- What it does: holds three glass windows in the front of a camera drum, and takes the scrapes there.
- Datum: the middle of the drum's face plate, which is 116 x 66 with corners of 11.
- Glass: discs of 30 at x 0 and ±32, flush with the plate's front. Rubber rings behind push them forward.
- The apertures behind the glass are 19 across; the bezel may not shade them.
- M3 threads in the plate at (±16, ±10), and M3 screws through to the drum at (±53.5, 0 and ±17).
- If it bows, the rings lose their squeeze.
- Grit, sewage, high-pressure washing.
- 60 pieces a year.

This is the face that meets the pipe, so it is stainless 304, cut flat by laser and not bent. The outline follows the plate, so that no edge catches.

The openings are 24 mm. They cover 3 mm of each disc's rim and stay 2.5 mm clear of the 19 mm apertures all round.

Flatness decides the rest. The sheet is 1.9 mm thick, and four of its screws sit between the windows, 19 mm from the middles of the discs beside them. There they hold the sheet close to where the rings push; I expect it to lift by about 0.03 mm, to be checked on the first piece. The six screws at the ends go on into the drum and hold down the rest.

All ten holes are 3.4 mm, plain, with the screw heads on top. Countersinks for M3 would use up nearly all of so thin a sheet.

CAD program (CadQuery, mm):

```python
"""Bezel."""

import cadquery as cq

SIDES = (-1, 1)
CLEAR = {2: 2.4, 3: 3.4, 4: 4.5, 5: 5.5, 6: 6.6}
DRUM_L = 116
FACE_H = 66
BEZEL_T = 1.9
BEZEL_OPENING = 24
WINDOW_PITCH = 32
WINDOWS = [k * WINDOW_PITCH for k in (-1, 0, 1)]
FACE_SCREWS = [(s * 53.5, z) for s in SIDES for z in (-17, 0, 17)]
BEZEL_SCREWS = [(a * WINDOW_PITCH / 2, b * 10) for a in SIDES for b in SIDES]  # close to the windows, whose rings then lift the bezel by 0.03 at most

bezel = (
    cq.Workplane("XY")
    .box(DRUM_L, FACE_H, BEZEL_T, centered=(True, True, False))
    .edges("|Z")
    .fillet(11)
    .faces(">Z")
    .workplane(origin=(0, 0, 0))
    .pushPoints([(x, 0) for x in WINDOWS])
    .hole(BEZEL_OPENING)
    .faces(">Z")
    .workplane(origin=(0, 0, 0))
    .pushPoints(FACE_SCREWS + BEZEL_SCREWS)
    .hole(CLEAR[3])
)

result = bezel
```
